Inside the rear of an SFP+ plug, this part turns a pull on a plastic tab into the swing of a latch, and is sprung back when let go. Datum: x rearward from the cage's mouth, z up from the face opposite the latch.

- Latch feet: 1.2 round, x = 2.4, z = 1.05, y = ±3.6 to 5.8. They must be driven both ways.
- Travel 1.8, ended by shell faces at x = 9.0 that span y = ±3.9 to 5.75, with tops at z = 5.9.
- Bay 11.45 wide with its roof at z = 9.1 behind x = 10.1, where a step can stop the return.
- Below z = 3.1 the shell is open 11.9 wide from x = 0.7 to 7.2, down to a ledge at z = 0.3 under the latch feet. Below the ledge it leaves a lane at each side, y = ±4.4 to 5.8, with its floor at z = -0.7.
- Two springs, 2 across, x = 3.7 to 9.3, y = ±4, z = 7.1; their rear ends rest on the shell.
- A boot flange 9.8 wide reaches z = 6 at x = 5.5 to 7.2.
- The latch's tail, 5.8 wide, lies in the middle above z = 6.2 as far as x = 9.9, then above z = 9.25 to its end at x = 10.8. It is hollow, 4.2 wide, up to z = 9.25, and a notch 2 wide is open through its top from x = 9.0 back.
- The tab is to be moulded on behind x = 13.9; pull up to 12.5 N.
- 200,000 a year.

The feet lie low at both sides and the tab joins high at the back, so the part is a channel: a deck under the bay's roof and two cheeks folded down past the boot. One strip of stainless 304, 0.46 mm thick, gives all of it in a progressive die.

Each cheek ends in a hook round a foot. The notch is 1.3 mm long, 0.1 mm more than the foot, so it drives the latch both ways with little lost motion.

Heels at x = 7.2 meet the shell at 9.0 and end the stroke; the deck's front edge at 10.2 stops the return. Seats 1.6 mm high are bent inward ahead of the springs, so a pull compresses them.

The deck runs on to x = 15, where two ears and two 1 mm holes key the moulded tab. A small lug stands up at the latch's tail.

CAD program (OpenSCAD, mm):

```openscad
// SFP slider.

$fn = 96;
EPS = 0.01;  // overlap where bodies join or cut

SIDES = [1, -1];
PLAY = 0.15;  // running clearance, to each side
FIT = 0.1;  // locating clearance, to each side
S_SPLIT = 3.1;
S_LOW = -1.5;
S_HIGH = 9.95;
S_BLOCK_W = 14;
S_BAY_ROOF = 9.1;
S_NECK_TOP = 6;
S_TOWER_X = 7.3;
S_STOP_X = 9;
LATCH_W = 5.8;
FOOT = [2.4, 1.05];
FOOT_D = 1.2;
YOKE_X = [1.2, 3];
S_T = 0.46;
S_BEND_R = 0.46;
S_TRAVEL = 1.8;
S_SLIDER_W = 11.2;
S_SLIDER_TOP = S_BAY_ROOF - FIT;
S_SLIDER_END = 15;
S_BAR_X = [10.2, 11.1];
S_WINDOW_END = 12.5;
S_GAP_W = 8.4;  // one thickness clear of the folds
S_LUG_X = 9.5;
S_LUG_W = 1.1;
S_CHEEK_Y = (S_SLIDER_W - S_T) / 2;
S_SPRING_X = 3.7;
S_SPRING_Z = 7.1;
S_SEAT_Z = [6.3, 7.9];
S_SEAT_ROOT = 4.4;
S_SEAT = [
    [S_SEAT_ROOT + EPS, S_CHEEK_Y],
    [S_SPRING_X - S_T / 2, S_CHEEK_Y],
    [S_SPRING_X - S_T / 2, LATCH_W / 2 + 3 * FIT]
];
NOTCH_X = [FOOT[0] - FOOT_D / 2 - FIT, FOOT[0] + FOOT_D / 2];
NOTCH_Z = FOOT[1] - FOOT_D / 2 - PLAY;
HOOK_W = 0.9;
S_HEEL_X = S_STOP_X - S_TRAVEL;
S_CHEEK = [
    [S_BAR_X[0], S_SEAT_Z[1]],
    [S_SEAT_ROOT, S_SEAT_Z[1]],
    [S_SEAT_ROOT, S_NECK_TOP],
    [YOKE_X[1] + 0.4, 5],
    [NOTCH_X[1], FOOT[1]],
    [NOTCH_X[1], NOTCH_Z],
    [NOTCH_X[0], NOTCH_Z],
    [NOTCH_X[0], FOOT[1] + 0.4],
    [NOTCH_X[0] - 0.25, FOOT[1] + 1],
    [NOTCH_X[0] - HOOK_W, FOOT[1] + 1],
    [NOTCH_X[0] - HOOK_W, NOTCH_Z - HOOK_W],
    [S_SEAT_ROOT, NOTCH_Z - HOOK_W],
    [S_TOWER_X - S_TRAVEL - 0.3, S_SPLIT + FIT],
    [S_HEEL_X, 5.2],
    [S_HEEL_X, S_NECK_TOP],
    [S_SLIDER_END, S_NECK_TOP]
];
EAR_Y = 3.3;
EAR_D = 2.4;
KEY_X = 14.6;
KEY_D = 1;
S_TAB_TOP = S_SLIDER_TOP - S_T / 2;
S_LUG = [
    [S_BAR_X[1] - EPS, S_TAB_TOP],
    [S_LUG_X, S_TAB_TOP],
    [S_LUG_X, S_HIGH]
];
deck = [S_SLIDER_TOP - S_T, S_SLIDER_TOP];

// A strip with one square bend along a middle line, first in x and then in y, with this inside radius.
module strip(points, thickness, radius, width) {
    x0 = points[0][0];
    y2 = points[2][1];
    u = sign(x0 - points[1][0]);
    v = sign(y2 - points[1][1]);
    outer = points[1] - [u, v] * thickness / 2;
    inner = points[1] + [u, v] * thickness / 2;
    outer_r = radius + thickness;
    centre = inner + [u, v] * radius;
    step = 360 / $fn;

    linear_extrude(width, center = true)
        polygon([
            [x0, outer[1]],
            for (a = [0 : step : 90]) centre - outer_r * [u * sin(a), v * cos(a)],
            [outer[0], y2],
            [inner[0], y2],
            for (a = [0 : step : 90]) centre - radius * [u * cos(a), v * sin(a)],
            [x0, inner[1]]
        ]);
}

// The section of a block from S_LOW to top, with its two upper corners rounded.
module arch(width, top, radius) {
    hull() {
        translate([-width / 2, S_LOW])
            square([width, top - radius - S_LOW]);
        for (s = SIDES)
            translate([s * (width / 2 - radius), top - radius])
                circle(radius);
    }
}

module channel() {
    rotate([90, 0, 90])
        linear_extrude(S_SLIDER_END)
            difference() {
                arch(S_SLIDER_W, S_SLIDER_TOP, S_BEND_R + S_T);
                arch(S_SLIDER_W - 2 * S_T, deck[0], S_BEND_R);
            }
}

module outline() {
    rotate([90, 0, 0])
        linear_extrude(S_BLOCK_W, center = true)
            polygon(concat(S_CHEEK, [[S_SLIDER_END, S_HIGH], [S_BAR_X[0], S_HIGH]]));
}

module window() {
    translate([(S_BAR_X[1] + S_WINDOW_END) / 2, 0, deck[0] - EPS])
        linear_extrude(S_T + 2 * EPS)
            offset(r = 0.5)
                offset(delta = -0.5)
                    square([S_WINDOW_END - S_BAR_X[1], S_GAP_W], center = true);
}

module seat() {
    translate([0, 0, S_SPRING_Z])
        strip(S_SEAT, S_T, S_BEND_R, S_SEAT_Z[1] - S_SEAT_Z[0]);
}

module slider() {
    difference() {
        union() {
            intersection() {
                channel();
                outline();
            }

            // the springs' seats are bent inward
            seat();
            mirror([0, 1, 0]) seat();

            // A lug stands up in the notch of the latch's tail
            rotate([90, 0, 0])
                strip(S_LUG, S_T, S_BEND_R, S_LUG_W);

            // The channel runs on into the pull tab, where two ears steady it and two holes key it
            for (s = SIDES)
                translate([S_SLIDER_END, EAR_Y * s, deck[0]])
                    cylinder(h = S_T, d = EAR_D);
        }

        window();

        for (s = SIDES)
            translate([KEY_X, EAR_Y * s, deck[0] - EPS])
                cylinder(h = S_T + 2 * EPS, d = KEY_D);
    }
}

slider();
```
